Holds a geared motor down in a toy robot's chassis; 120,000 a year, two per robot. Origin on the ground at the robot's centre, x along the axle outward, mm.

Axle at z 15; can Ø15, x 7.5 to 18; gearbox 12 wide, 10 high, to x 27. On the gearbox, at x 19.6, a rubber pad 3 × 9, 3 thick, is squeezed to 2.4. A leaning child pushes the wheel, x 26.7, up with 26 N; its hub turns from x 23.45 outward.

Chassis bosses, Ø4.6, end at (19.6, ±11, 15.5) and take 2 mm screws with Ø3.8 heads. A battery lies beyond y −14.4.

The circuit board, underside z 31, is screwed down at x 19, y 0. Three flat leads of up to four 0.9 wires, pitch 1.25, must stand upright near x 11 at y −3.2, 0 and 3.2 while the board is lowered.

The wheel's load lifts the motor, so this part is a bridge screwed down on both sides of it. It is an ABS injection moulding, open below, with 1.3 mm walls.

The roof over the pad sits 2.4 mm above the gearbox, which sets the squeeze without any adjusting. The arches clear the motor by 0.2 mm. In normal driving only the pad presses. Under a child's lean the motor's wheel end rises until the outer arch stops it.

The ears drop over the bosses by 0.5 mm, which locates the clamp. They sink the screw heads 2 mm deep, away from the battery.

A post on the roof rises to z 31 and takes the board's screw. Beside it a riser carries a comb with three slots, 1.0 mm wide. Nibs narrow each mouth to 0.7 mm, so the 0.9 mm wires snap in and stay upright.

The model, in FreeCAD:

```python
"""Motor clamp. Is screwed down on its bosses, and presses the motor into its cradle through a rubber pad. It also carries the main board"""

import math
import FreeCAD as App
import Part
from FreeCAD import Vector

DRAFT = 0.6
RIB, ROOT_R = 1.3, 0.35  # a rib's thickness at its foot, and the blend there
LEAD_IN = 0.3
PLAY = 0.1  # a side, where mouldings locate each other
SCREW_HEAD_D = 3.8
SHORT_SCREW = 6
PILOT_D, SCREW_HOLE_D, BOSS_D = 1.6, 2.3, 4.6
WHEEL_R = 15.0
MOTOR_X = 27.0
CAN_D, CAN_L = 15.0, 10.5
GEARBOX_W, GEARBOX_H, GEARBOX_L = 12.0, 10.0, 9.0
WELL_X = 22.75
CAN_RIB_X = (9.8, 14.9)
STOP_RIB_X = MOTOR_X - GEARBOX_L + 2 * PLAY + RIB / 2
CLAMP_W, CLAMP_Z, CLAMP_T = 17.8, 24.2, 1.4
CLAMP_SCREW_X, CLAMP_SCREW_Y, EAR_D, EAR_H, EAR_T, EAR_SINK = 19.6, 11.0, 6.3, 4.0, 1.5, 0.5
BUFFER_T = 3.0
BUFFER_SQUEEZE = 0.6
GEARBOX_TOP = WHEEL_R + GEARBOX_H / 2
COMB_X, COMB_W, COMB_Z, COMB_T = 7.9, 10.4, 28.6, 2.0
COMB_SLOT, COMB_SLOT_L, COMB_PITCH, COMB_NIB = 1.0, 5.7, 3.2, 0.15
BOARD_Z = 31.0
BOARD_SCREW_X = 19.0


def lean(height):
    """How far a drafted wall leans over that height."""
    return height * math.tan(math.radians(DRAFT))


def polygon(points):
    """A face with those corners."""
    return Part.Face(Part.makePolygon(points + points[:1]))


def rectangle(start, end, width, z):
    """A rectangular wire from start to end in X, centred in Y."""
    w = width / 2
    return Part.makePolygon([Vector(start, -w, z), Vector(end, -w, z), Vector(end, w, z), Vector(start, w, z), Vector(start, -w, z)])


def rounded_rectangle(start, end, width, radius, z):
    """The same with rounded corners."""
    x0, x1, y = start + radius, end - radius, width / 2 - radius
    arcs = []
    for cx, cy, angle in ((x1, y, 0), (x0, y, 90), (x0, -y, 180), (x1, -y, 270)):
        turns = [math.radians(angle + a) for a in (0, 45, 90)]
        arcs.append([Vector(cx + radius * math.cos(t), cy + radius * math.sin(t), z) for t in turns])
    edges = []
    for i, arc in enumerate(arcs):
        edges.append(Part.Arc(*arc).toShape())
        edges.append(Part.LineSegment(arc[2], arcs[(i + 1) % 4][0]).toShape())
    return Part.Wire(edges)


def slot_outline(x, y, radius, z):
    """A slot along Y, with its end centres at -y and y."""
    a, b = Vector(x + radius, y, z), Vector(x - radius, y, z)
    c, d = Vector(x - radius, -y, z), Vector(x + radius, -y, z)
    return Part.Wire([
        Part.Arc(a, Vector(x, y + radius, z), b).toShape(),
        Part.LineSegment(b, c).toShape(),
        Part.Arc(c, Vector(x, -y - radius, z), d).toShape(),
        Part.LineSegment(d, a).toShape(),
    ])


def section(*corners):
    """A half section from (radius, height) corners, to revolve about Z."""
    return polygon([Vector(r, 0, z) for r, z in corners])


def boss(x, y, diameter, bottom, top):
    """A drafted post, of that diameter at its foot, where it is blended."""
    r = diameter / 2
    blend_r = ROOT_R * 1.1
    sagitta = blend_r - math.sqrt(blend_r ** 2 - ROOT_R ** 2 / 2)
    shift = ROOT_R / 2 - sagitta / math.sqrt(2)
    foot, neck = Vector(r + ROOT_R, 0, bottom), Vector(r, 0, bottom + ROOT_R)
    blend = Part.Arc(foot, Vector(r + shift, 0, bottom + shift), neck).toShape()
    sides = Part.makePolygon([neck, Vector(r - lean(top - bottom), 0, top), Vector(0, 0, top), Vector(0, 0, bottom), foot])
    post = Part.Face(Part.Wire([blend] + sides.Edges)).revolve(Vector(0, 0, 0), Vector(0, 0, 1), 360)
    return post.translated(Vector(x, y, 0))


def pilot_hole(depth):
    """The hole for a thread-forming screw, from z = 0 down, with its lead-in."""
    mouth = PILOT_D / 2 + lean(SHORT_SCREW / 2)
    profile = section((0, 0), (mouth + LEAD_IN, 0), (mouth, -LEAD_IN), (mouth - lean(depth), -depth), (0, -depth))
    return profile.revolve(Vector(0, 0, 0), Vector(0, 0, 1), 360)


def motor_room(play=0.0):
    """What the left motor takes out of the ribs of its cradle and, with play, of its clamp."""
    x = MOTOR_X - GEARBOX_L
    can = Part.makeCylinder(CAN_D / 2 + play, CAN_L, Vector(x, 0, WHEEL_R), Vector(-1, 0, 0))
    w, h = GEARBOX_W / 2 + PLAY + play, GEARBOX_H / 2 + play
    corners = [(w, -h), (w + lean(2 * h), 0), (w, h), (-w, h), (-w - lean(2 * h), 0), (-w, -h)]
    gearbox = polygon([Vector(x, y, WHEEL_R + z) for y, z in corners]).extrude(Vector(GEARBOX_L, 0, 0))
    return can.fuse(gearbox)


inner, outer, roof = CAN_RIB_X[1] - RIB / 2, WELL_X, CLAMP_Z - CLAMP_T
bays = [(inner + RIB, outer - RIB, GEARBOX_TOP + BUFFER_T - BUFFER_SQUEEZE), (inner + RIB, STOP_RIB_X - RIB / 2 + PLAY, roof)]

inset = lean(CLAMP_Z - WHEEL_R)
clamp = Part.makeLoft([
    rounded_rectangle(inner, outer, CLAMP_W, 0.8, WHEEL_R),
    rounded_rectangle(inner + inset, outer - inset, CLAMP_W - 2 * inset, 0.8 - inset, CLAMP_Z),
], True, True)
clamp = clamp.makeFillet(0.5, [e for e in clamp.Edges if e.CenterOfMass.z > CLAMP_Z - 0.01])

# A riser for the comb
back = inner + RIB - lean(COMB_Z - CLAMP_Z)
riser = section((inner, WHEEL_R), (inner + RIB, WHEEL_R), (inner + RIB, CLAMP_Z), (back, COMB_Z), (inner - lean(COMB_Z - WHEEL_R), COMB_Z))
riser.translate(Vector(0, -COMB_W / 2, 0))
clamp = clamp.fuse(riser.extrude(Vector(0, COMB_W, 0))).removeSplitter()

ears = Part.makeLoft([
    slot_outline(CLAMP_SCREW_X, CLAMP_SCREW_Y, EAR_D / 2, WHEEL_R),
    slot_outline(CLAMP_SCREW_X, CLAMP_SCREW_Y, EAR_D / 2 - lean(EAR_H), WHEEL_R + EAR_H),
], True, True)
clamp = clamp.fuse(ears).removeSplitter()

# Each ear drops over its boss and sinks the screw's head, which keeps it off the cell
for y in (CLAMP_SCREW_Y, -CLAMP_SCREW_Y):
    foot = Vector(CLAMP_SCREW_X, y, WHEEL_R)
    clamp = clamp.cut(Part.makeCylinder(SCREW_HOLE_D / 2, EAR_H, foot))
    clamp = clamp.cut(Part.makeCylinder(SCREW_HEAD_D / 2 + 0.15, EAR_H, foot + Vector(0, 0, EAR_T + EAR_SINK)))
    clamp = clamp.cut(Part.makeCone(BOSS_D / 2 + PLAY, BOSS_D / 2, EAR_SINK, foot))

for start, end, top in bays:
    inset = lean(top - WHEEL_R)
    width = CLAMP_W - 2 * RIB
    bay = Part.makeLoft([
        rectangle(start, end, width, WHEEL_R),
        rectangle(start + inset, end - inset, width - 2 * inset, top),
    ], True, True)
    clamp = clamp.cut(bay)
clamp = clamp.cut(motor_room(2 * PLAY))

clamp = clamp.fuse(boss(BOARD_SCREW_X, 0, BOSS_D, CLAMP_Z, BOARD_Z)).removeSplitter()
clamp = clamp.cut(pilot_hole(BOARD_Z - CLAMP_Z).translated(Vector(BOARD_SCREW_X, 0, BOARD_Z)))

# The comb holds three leads upright, behind nibs, while the main board is lowered over their plugs
comb = Part.makeBox(back - COMB_X, COMB_W, COMB_T, Vector(COMB_X, -COMB_W / 2, COMB_Z))
slot, nib = COMB_SLOT / 2, COMB_SLOT / 2 - COMB_NIB
corners = [(0, slot + LEAD_IN), (0, -slot - LEAD_IN), (2 * LEAD_IN, -nib), (3 * LEAD_IN, -slot), (COMB_SLOT_L, -slot),
           (COMB_SLOT_L, slot), (3 * LEAD_IN, slot), (2 * LEAD_IN, nib)]
for k in (-1, 0, 1):
    lead = polygon([Vector(COMB_X + x, k * COMB_PITCH + y, COMB_Z) for x, y in corners])
    comb = comb.cut(lead.extrude(Vector(0, 0, COMB_T)))
clamp = clamp.fuse(comb).removeSplitter()

result = clamp
Part.show(result)
```
